A robotic hand of 1.2 kg stands on the bench by this part, which joins its wrist to a base plate 110 mm square with M3 threads on a 94 mm square. Measured from the middle of the plate's top face, the wrist has a flat underside 33 mm up; two lugs hang from it down to 16 mm, 52 mm wide at the top and 38 mm at the end, their outer faces 27 mm apart, with M3 threads 21 mm up and 12.5 mm to either side of the middle, and outside each lug two gussets stand 34.6 mm apart and reach 8 mm outward. A 4.5 mm cable comes down between the lugs and must leave sideways and be held; the stand tips over at 0.8 N m, so it never carries more, and 400 are needed a year for dry rooms.

The load is small and the shape has many features, so at 400 a year one simple mould pays: glass-filled PA6, drawn straight up.

Two uprights take the lugs between them. Their inner faces are 27 mm apart at the floor and open by 0.6° a side for release. Each is a web about 4 mm thick with a 3 mm rib along both edges, and at 34 mm wide it passes between the gussets. Their tops stop 0.3 mm under the wrist, so the lugs locate the hand.

The 110 mm foot is 7 mm high and hollow underneath: 3 mm walls, 1.8 mm ribs and a round boss at each plate screw, which keeps the wall even. The cable lies on the floor between the lugs, and a tie through two slots holds it.

Only one upright has screw holes, two of them, countersunk. They are drilled after moulding, which spares the mould a side slide.

The model, in CadQuery:

```python
"""Pedestal. z = 0 is the underside of the base plate, 6 mm below the top face from which the heights are given."""

from math import radians, tan
import cadquery as cq

M3 = 3
M3_CLEAR = 3.4
SINK = 2.24  # ISO 10642 head, in screw diameters
STAND_SIDE = 110
STAND_CORNER = 3
STAND_PLATE = 6
STAND_TOP = 13
STAND_SCREW_PITCH = 94
PEDESTAL_FOOT, PEDESTAL_HEAD, PEDESTAL_WIDE, PEDESTAL_WALL, PEDESTAL_FLOOR, UPRIGHT_X = 56, 42, 34, 3, 18, 17.5
DRAFT, SEAT_DRAFT, PEDESTAL_RIB, PEDESTAL_RIBS = 1, 0.6, 1.8, (-34, 34)  # degrees; the ribs under its plate
COLLAR_Z0 = 39
LUG_X = 10.5
LUG_T = 3
LUG_Z = 22
LUG_HOLE_Y, LUG_HOLE_Z = 12.5, 27
CABLE_TIE_Y = -11

FAR = 60  # well outside a piece


def sunk_hole(at, direction, screw, clear, depth, above=2):
    """A countersunk hole; at is the middle of the head's top."""
    head, r = SINK * screw / 2, clear / 2
    return (
        cq.Workplane(cq.Plane(origin=at, xDir=direction, normal=(0, 1, 0)))
        .polyline([(-above, 0), (-above, head), (0, head), (head - r, r), (depth, r), (depth, 0)])
        .close()
        .revolve(360, (0, 0), (1, 0))
    )


STAND_SCREWS = [(x * STAND_SCREW_PITCH / 2, y * STAND_SCREW_PITCH / 2) for x in (-1, 1) for y in (-1, 1)]


def drafted(x0, x1, y0, y1, z0, z1, r=0):
    """A block which narrows from z0 to z1; r rounds its corners at z0."""
    plan = cq.Workplane("XY", origin=((x0 + x1) / 2, (y0 + y1) / 2, z0)).rect(x1 - x0 - 2 * r, y1 - y0 - 2 * r)
    if r:
        plan = plan.offset2D(r)
    return plan.extrude(z1 - z0, taper=DRAFT)


def pedestal_core():
    """The room between the ribs under the pedestal, which leaves it an even wall."""
    inside, half, slot, ceiling = STAND_SIDE / 2 - PEDESTAL_WALL, PEDESTAL_WIDE / 2, LUG_X + LUG_T, STAND_TOP - PEDESTAL_WALL
    core = drafted(-inside, inside, -inside, inside, STAND_PLATE, ceiling, 1).union(
        drafted(-slot, slot, PEDESTAL_WALL - half, half - PEDESTAL_WALL, ceiling, PEDESTAL_FLOOR - PEDESTAL_WALL, 1)
    )
    for at in PEDESTAL_RIBS:
        core = core.cut(drafted(at - PEDESTAL_RIB / 2, at + PEDESTAL_RIB / 2, -FAR, FAR, ceiling, STAND_PLATE))
        core = core.cut(drafted(-FAR, FAR, at - PEDESTAL_RIB / 2, at + PEDESTAL_RIB / 2, ceiling, STAND_PLATE))
    for y in (half - PEDESTAL_WALL, PEDESTAL_WALL - half - PEDESTAL_RIB):  # under the uprights' ribs
        core = core.cut(drafted(-FAR, FAR, y, y + PEDESTAL_RIB, ceiling, STAND_PLATE))
    bosses = (
        cq.Workplane("XY", origin=(0, 0, ceiling))
        .pushPoints(STAND_SCREWS)
        .circle(4)
        .extrude(STAND_PLATE - ceiling, taper=DRAFT)
    )
    return core.cut(bosses)


foot, head, half, slot, side, top = PEDESTAL_FOOT / 2, PEDESTAL_HEAD / 2, PEDESTAL_WIDE / 2, LUG_X + LUG_T, STAND_SIDE / 2, COLLAR_Z0 - 0.3
lean = (top - PEDESTAL_FLOOR) * tan(radians(SEAT_DRAFT))

uprights = (
    cq.Workplane("XZ", origin=(0, FAR, 0))
    .polyline([
        (-foot, STAND_TOP), (foot, STAND_TOP), (head, top), (slot + lean, top), (slot, PEDESTAL_FLOOR),
        (-slot, PEDESTAL_FLOOR), (-slot - lean, top), (-head, top),
    ])
    .close()
    .extrude(2 * FAR)
    .edges("|Y and (not (<Z or >Z))")
    .fillet(1)
)
pedestal = drafted(-FAR, FAR, -half, half, STAND_TOP, top).intersect(uprights)

# clears the inside corners between the wrist's lugs and gussets
corners = [(slot - 1, half - 3.2), (slot + 3.2, half + 1), (-slot - 3.2, half + 1), (1 - slot, half - 3.2)]
pedestal = pedestal.cut(
    cq.Workplane("XY", origin=(0, 0, top))
    .polyline(corners + [(x, -y) for x, y in reversed(corners)])
    .close()
    .extrude(LUG_Z - top, taper=DRAFT)
)
for x in (UPRIGHT_X, -UPRIGHT_X - FAR):
    pedestal = pedestal.cut(drafted(x, x + FAR, PEDESTAL_WALL - half, half - PEDESTAL_WALL, top, STAND_TOP))

plate = drafted(-side, side, -side, side, STAND_PLATE, STAND_TOP, STAND_CORNER).faces(">Z").edges().chamfer(0.5)
pedestal = pedestal.union(plate).cut(pedestal_core())

for x in (-4, 2.2):  # for the cable tie
    pedestal = pedestal.cut(drafted(x, x + 1.8, CABLE_TIE_Y - 1.6, CABLE_TIE_Y + 1.6, PEDESTAL_FLOOR, STAND_TOP))
for y in (-LUG_HOLE_Y, LUG_HOLE_Y):
    pedestal = pedestal.cut(sunk_hole((-UPRIGHT_X, y, LUG_HOLE_Z), (1, 0, 0), M3, M3_CLEAR, 8, above=10))
for spot in STAND_SCREWS:
    pedestal = pedestal.cut(sunk_hole((*spot, STAND_TOP - 0.5), (0, 0, -1), M3, M3_CLEAR, FAR))

result = pedestal
```
